The roof of our quadcopter is also its battery tray. A 1 kg pack is strapped on top with narrow straps and, at full throttle, presses down with 82 N at the centre.

Positions in mm from the craft's centre, x towards the tail:
- It rests on eight posts with M3 threads at (-85, ±14), (±24.5, ±15.25) and (106, ±13).
- Two upright camera walls, 2 thick, end in tabs 8 long and 3 high at (-70.5, ±10.5), and must be located here.
- The camera's lens sits on the centre line at x = -81, 6 below the plate, when it looks forward and 40° up. Its line of sight must stay open.
- Two battery leads, 11 wide together, rise towards the tail at 40° on the centre line and fill x = 94 to 107 at the plate's level.

The arms put no load into it. Keep it light. 20,000 a year, outdoors.

With only the battery to carry, the plate can be light rather than stiff. The loaded span is the 49 mm between the middle posts: 82 x 49 / 4 = 1,000 N mm. Phenolic laminate 3 mm thick, with 19 mm of width left there, sees 35 MPa of about 100 and sags 0.6 mm. Aluminium would weigh nearly twice as much.

It is routed from sheet, 200 mm long and 39 mm wide, ending 4.5 mm beyond the end posts. Five chevron openings, 20 mm across, take out weight and leave rails 7 to 9.5 mm wide along the sides. Two pairs of 12 x 5.5 mm slots take the straps.

The button heads of the four middle post screws stand 1.65 mm above the plate and would press into the cells, which can catch fire. So a self-adhesive pad of solid EPDM rubber, 3 mm thick, 60 mm long and as wide as the plate, is stuck on top over the middle posts, cut out round the heads and the strap slots. Even if the pack follows the plate's whole sag, 3 - 1.65 - 0.6 = 0.75 mm is left above the heads, and the rubber gives less than 0.1 mm under 82 N; foam would squash down to the steel. The pad adds 7 g.

The nose is notched back to x = -83.6 on the centre line, ahead of which the raised line of sight passes. A 17 mm wide notch at the tail gives the leads 3 mm on each side. The wall slots are 0.1 mm larger than the tabs, with relieved corners.

The model, in CadQuery:

```python
"""Top plate. A 3 mm rubber pad, stuck on after routing, keeps the battery off the middle post screws' heads."""

import cadquery as cq

CORNERS = {"front left": (-1, -1), "front right": (-1, 1), "rear right": (1, 1), "rear left": (1, -1)}
M3_CLEAR = 3.2
PLATE_T = 3
NOSE_POST, MID_POST, TAIL_POST = (-85, 14), (24.5, 15.25), (106, 13)
EAR = 4.5  # plate round a post
BAY_Y = 17.5
TOP_Y, NOSE_NOTCH_X, TAIL_NOTCH_X, TAIL_NOTCH_Y = 19.5, -83, 93, 8.5
NOSE_VENT = (-54.5, 18, 12)  # x, across, along
STRAP_VENTS, STRAP_VENT_Y, STRAP_VENT_SIZE = (-24, 16), 7.5, (12, 5.5)
CHEVRONS, CHEVRON_Y, CHEVRON_W, CHEVRON_SWEEP = (-13, -4.5, 42, 61, 78), 10, 5.5, 4
CAMERA_W = 19  # the standard micro camera width
CHEEK_T = 2
CHEEK_X = -70.5
TAB_L = 8
TAB_PLAY = 0.1
TAB_RELIEF_R = 1


def pair(x, y):
    return [(x, -y), (x, y)]


def four(x, y):
    return [(sx * x, sy * y) for sx, sy in CORNERS.values()]


def outline(corners):
    """A polygon of corners (x, y, radius)."""
    points = [c[:2] for c in corners]
    shape = cq.Sketch().polygon(points + points[:1])
    for x, y, r in corners:
        if r:
            shape = shape.reset().vertices(cq.selectors.NearestToPointSelector((x, y, 0))).fillet(r)
    return shape.reset()


def both_sides(half):
    return half + [(x, -y, r) for x, y, r in reversed(half) if y]


CHEEK_Y = (CAMERA_W + CHEEK_T) / 2
POSTS = pair(*NOSE_POST) + four(*MID_POST) + pair(*TAIL_POST)


def tab_slot(width=CHEEK_T + TAB_PLAY, r=TAB_RELIEF_R):
    """Its corners are relieved, so that the tab bears on flat ends."""
    length = TAB_L + TAB_PLAY
    return cq.Sketch().rect(length, width).rarray(length - 2 * r, width, 2, 2).circle(r).reset().clean()


nose, tail = NOSE_POST[0] - EAR, TAIL_POST[0] + EAR
edge = [(NOSE_NOTCH_X, 0, 15), (NOSE_NOTCH_X - 2.5, 8.5, 3), (nose, 10.5, 2.5), (nose, NOSE_POST[1] + EAR, 4), (-60, BAY_Y, 60), (-32, TOP_Y, 60),
        (45, TOP_Y, 100), (88, BAY_Y - 0.5, 60), (tail, TAIL_POST[1] + EAR, 4), (tail, TAIL_NOTCH_Y, 4), (TAIL_NOTCH_X, TAIL_NOTCH_Y, 6)]
plate = (
    cq.Workplane("XY")
    .placeSketch(outline(both_sides(edge)))
    .extrude(PLATE_T)
    .pushPoints([(NOSE_VENT[0], 0)])
    .slot2D(*NOSE_VENT[1:], angle=90)
    .cutBlind(PLATE_T)
    .pushPoints([p for x in STRAP_VENTS for p in pair(x, STRAP_VENT_Y)])
    .slot2D(*STRAP_VENT_SIZE)
    .cutBlind(PLATE_T)
    .pushPoints(pair(CHEEK_X, CHEEK_Y))
    .placeSketch(tab_slot())
    .cutBlind(PLATE_T)
    .pushPoints(POSTS)
    .circle(M3_CLEAR / 2)
    .cutBlind(PLATE_T)
)
for x in CHEVRONS:
    half = [(x, 0, 4), (x + CHEVRON_SWEEP, CHEVRON_Y, 1.8), (x + CHEVRON_SWEEP + CHEVRON_W, CHEVRON_Y, 1.8), (x + CHEVRON_W, 0, 4)]
    plate = plate.cut(cq.Workplane("XY").placeSketch(outline(both_sides(half))).extrude(PLATE_T))

result = plate
```
